When the breaker is taken off a demolition machine, its two 19 mm hoses hang loose and get run over. We want a place on the last arm where the operator can tie them up. At work no hose is tied there.

The arm at that point is a steel tube 76.2 mm square with corners rounded by 14 mm. The tie point belongs on one face, centred. Reinforcing plates begin 50 mm further along the arm, so please stay clear of them.

A rope or cable tie up to 6 mm thick must pass behind it. The load is the hoses' weight and a pull by hand. It must survive scraping along concrete, and it must not chafe a tie. One per machine, 30 a year.

A low bridge over the tube's face does the job. It is a strip 16 mm wide and 3.04 mm thick, bent twice into a U that fits over the 76.2 mm tube. Its legs reach 28 mm down the tube's sides, where they are welded.

The bridge stands 8 mm off the face, so a 6 mm tie slips behind it. Its top is only 11 mm above the tube, and the bends have an inside radius of 16 mm. That clears the tube's rounded corners and lets the strap slide over concrete instead of hooking on it.

S355 sheet welds to the arm and is far stronger than a hand's pull needs. The blank is laser cut and bent, then tumbled, which takes the sharp edges off so that ties don't chafe. The strap is painted with the arm.

The model, in FreeCAD:

```python
"""Hose strap. The breaker's hoses are tied to it while the tool is off. At work all hoses hang free of it."""

import math
import FreeCAD as App
import Part
from FreeCAD import Vector

T3 = 3.04
ARM3_TUBE = 76.2
WIDTH = 16


def folded(x, bottom, top, radius):
    """The edges of one face of the strip: up at x, across at top and down at -x, with rounded corners."""
    y = -WIDTH / 2
    cx, cz = x - radius, top - radius
    d = radius * math.cos(math.radians(45))
    return [
        Part.LineSegment(Vector(x, y, bottom), Vector(x, y, cz)).toShape(),
        Part.Arc(Vector(x, y, cz), Vector(cx + d, y, cz + d), Vector(cx, y, top)).toShape(),
        Part.LineSegment(Vector(cx, y, top), Vector(-cx, y, top)).toShape(),
        Part.Arc(Vector(-cx, y, top), Vector(-cx - d, y, cz + d), Vector(-x, y, cz)).toShape(),
        Part.LineSegment(Vector(-x, y, cz), Vector(-x, y, bottom)).toShape(),
    ]


half = ARM3_TUBE / 2
near = folded(half, 10, half + 8, 16)
far = folded(half + T3, 10, half + 8 + T3, 16 + T3)
left = Part.LineSegment(Vector(-half, -WIDTH / 2, 10), Vector(-half - T3, -WIDTH / 2, 10)).toShape()
right = Part.LineSegment(Vector(half + T3, -WIDTH / 2, 10), Vector(half, -WIDTH / 2, 10)).toShape()
section = Part.Face(Part.Wire(near + [left] + far[::-1] + [right]))
piece = section.extrude(Vector(0, WIDTH, 0))

result = piece
Part.show(result)
```
